A servo motor drives the last axis of a robot's wrist through a gear train that starts with a spur pair. Needed: the motor's pinion, 3,000 a year. Heights are from the motor's flange face, along its shaft.

- Shaft: 24 mm, with a shoulder at 10 and its end at 58. It has a key 8 wide and 7 high, sunk 4, and an M8 thread in its end for a screw with a 32 mm washer.
- Mating wheel: module 2, 60 teeth, at 40 to 58, on an axis 100 mm away.
- Another wheel passes 32 mm from the pinion's axis, from height 64 on.
- Motor and pinion go in together through a bore of 110.
- Peak torque 16.4 N m, up to 3,140 rpm, with frequent reversing, in grease.

With centres of 100 mm and 60 teeth opposite, module 2 leaves 40 teeth here. The pinion is 84 mm across and passes the 110 bore on its motor.

The teeth are 20 mm wide, from 39 to 59, and overlap the wheel by 1 mm on each side, so small errors in height don't shorten the contact. They end 5 mm short of the neighbouring wheel, which would otherwise cut into them. The tooth force is 16.4 / 0.04 = 410 N.

A 46 mm hub reaches back to the shaft's shoulder and sets the height without a spacer. At the front the pinion stands 1 mm beyond the shaft, so the end screw clamps it against that shoulder, and the key only has to carry torque.

It is quenched and tempered 42CrMo4 bar: turned, broached and ground, with the teeth hobbed as the last cut. It is then gas-nitrided against wear.

The part in build123d (millimetres):

```python
"""J6 pinion."""

import math
from functools import cache
from itertools import pairwise
from typing import NamedTuple
from build123d import *

X = Vector(1, 0, 0)
Z = Vector(0, 0, 1)
LEAD = 0.5
KEYS = {24: (8, 7, 4), 32: (10, 8, 5), 45: (10, 6, 3.5)}
SPLINE_M = 0.5
SPLINE_PLAY = 0.02


class Round(NamedTuple):
    """A turned piece along z from start: (diameter, up to z) outside and inside; grooves outside and reliefs inside, as (diameter, from, to)."""
    start: float
    outside: list
    inside: list = []
    grooves: list = []
    reliefs: list = []


class Gear(NamedTuple):
    """A spur gear: its blank, its teeth between two heights, and the shaft that it is keyed or splined to."""
    blank: Round
    module: float
    teeth: int
    face: tuple
    shaft: int = 0


def spaced(count, first=0):
    return tuple(first + k * 360 / count for k in range(count))


def face_plane(at, up):
    """The plane of a face; its x is the part's x, or level where the face looks along x."""
    return Plane(Vector(at), x_dir=X if abs(up.X) < 0.01 else Z.cross(up), z_dir=up)


def polar(circle, angles):
    return [(circle / 2 * math.cos(math.radians(a)), circle / 2 * math.sin(math.radians(a))) for a in angles]


def spline_teeth(d):
    return round(d / SPLINE_M) - 2


def spline_bore(d):
    return d - 4 * SPLINE_M


MOTOR_SHOULDER = 10
PINIONS = {
    "J4": Gear(Round(MOTOR_SHOULDER, [(46, 87), (60, 107)], [(24, 59), (34, 107)]), 2, 28, (87, 107), 24),
    "J5": Gear(Round(MOTOR_SHOULDER, [(46, 63), (72, 83)], [(24, 59), (34, 83)]), 2, 34, (63, 83), 24),
    "J6": Gear(Round(MOTOR_SHOULDER, [(46, 39), (84, 59)], [(24, 59)]), 2, 40, (39, 59), 24),
}
BACKLASH = 0.08  # off each gear's teeth: a pair runs free with its centres 0.22 too close


def outline(points, plane=Plane.XY):
    """A sketch through (u, v) or (u, v, corner radius)."""
    with BuildSketch() as sketch:
        with BuildLine():
            Polyline([p[:2] for p in points], close=True)
        make_face()
        for u, v, radius in (p for p in points if len(p) > 2):
            fillet(sketch.vertices().sort_by_distance((u, v, 0))[0], radius)
    return plane * sketch.sketch


def spun(points, at=(0, 0, 0), up=Z):
    """A solid of revolution about `up` through `at`, from (radius, height) or (radius, height, corner radius)."""
    return face_plane(at, up) * Solid.revolve(outline(points, Plane.XZ).face(), 360, Axis.Z)


def tube(bore, d, low, high):
    return spun([(bore / 2, low), (d / 2, low), (d / 2, high), (bore / 2, high)])


def contour(start, steps, way):
    """The (radius, z) line of a row of diameters, with a lead-in on each outer corner; way is 1 outside, -1 in a bore."""
    points, low = [], start
    for k, (d, high) in enumerate(steps):
        r = d / 2
        before, after = (not 0 <= j < len(steps) or way * (d - steps[j][0]) > 3 * LEAD for j in (k - 1, k + 1))
        points += [(r - way * LEAD, low), (r, low + LEAD)] if before else [(r, low)]
        points += [(r, high - LEAD), (r - way * LEAD, high)] if after else [(r, high)]
        low = high
    return points


def turned(shape):
    """The revolve of a turned piece, less its grooves and reliefs."""
    bore = contour(shape.start, shape.inside, -1) or [(0, shape.start), (0, shape.outside[-1][1])]
    with BuildPart() as part:
        revolve(outline(contour(shape.start, shape.outside, 1) + bore[::-1], Plane.XZ), Axis.Z)
        for d, low, high in shape.grooves:
            add(tube(d, d + 8, low, high), mode=Mode.SUBTRACT)
        for d, low, high in shape.reliefs:
            add(tube(0, d, low, high), mode=Mode.SUBTRACT)
    return part.part


def keyway_top(shaft):
    wide, high, sunk = KEYS[shaft]
    return shaft / 2 - sunk + high + 0.3


def hub_keyway(shaft, low, high):
    return Solid.make_box(keyway_top(shaft), KEYS[shaft][0], high - low, Plane((0, -KEYS[shaft][0] / 2, low)))


def half_tooth(module, teeth, r, backlash=BACKLASH):
    """Half the angle of a 20 degree involute tooth at radius r."""
    pitch, pressure = module * teeth / 2, math.radians(20)
    roll = math.acos(min(pitch * math.cos(pressure) / r, 1))
    return (math.pi * module / 2 - backlash) / (2 * pitch) + math.tan(pressure) - pressure - math.tan(roll) + roll


def spline_flanks(d, play, rises=(-1.25, 0, 1.2)):
    """The points of each flank, in turn round a spline that has a tooth on +x; rises: in modules above the pitch circle."""
    teeth = spline_teeth(d)
    radii = [SPLINE_M * (teeth / 2 + rise) for rise in rises]
    return [[polar(2 * r, [turn + side * math.degrees(half_tooth(SPLINE_M, teeth, r, -play))])[0] for r in radii[::-side]] for turn in spaced(teeth) for side in (-1, 1)]


@cache
def spline_section(d, play):
    arcs = [Edge.make_three_point_arc(*flank) for flank in spline_flanks(d, play)]
    return Wire([edge for arc, after in pairwise([*arcs, arcs[0]]) for edge in (arc, Edge.make_line(arc @ 1, after @ 0))])


def hub_spline(d, low, high):
    """What the broach takes out of a hub."""
    return Pos(0, 0, low) * Solid.extrude(Face(spline_section(d, SPLINE_PLAY)), Z * (high - low))


def broached(shape, d):
    """Where a turned piece is broached for a shaft, as (diameter, from, to): right through, or down to the floor of its socket."""
    sockets = [(low, high) for (_, low), (bore, high) in pairwise([(0, shape.start), *shape.inside]) if shape.reliefs and bore == spline_bore(d)]
    return d, *(sockets[0] if sockets else (shape.start, shape.outside[-1][1]))


gear = PINIONS["J6"]

pitch = gear.module * gear.teeth / 2
root, tip = pitch - 1.25 * gear.module, pitch + 1.05 * gear.module
foot = max(root, pitch * math.cos(math.radians(20)))
flank = [Vector(r, 0).rotate(Axis.Z, 180 / gear.teeth - math.degrees(half_tooth(gear.module, gear.teeth, r))) for r in (root, foot, (foot + tip) / 2, tip)]
with BuildSketch() as gap:
    with BuildLine():
        if foot > root:
            Line(*flank[:2])
        ThreePointArc(*flank[1:])
        mirror(about=Plane.XZ)
        Line(flank[0], (flank[0].X, -flank[0].Y))
        Polyline(flank[3], (tip + 1, 0), (flank[3].X, -flank[3].Y))
    make_face()
with BuildPart() as part:
    add(turned(gear.blank))
    with BuildSketch(Plane.XY.offset(gear.face[0])):
        with PolarLocations(0, gear.teeth, 180 / gear.teeth):
            add(gap.sketch)
    extrude(amount=gear.face[1] - gear.face[0], dir=Z, mode=Mode.SUBTRACT)
    if gear.shaft:
        add((hub_keyway if gear.shaft in KEYS else hub_spline)(*broached(gear.blank, gear.shaft)), mode=Mode.SUBTRACT)

result = part.part
```
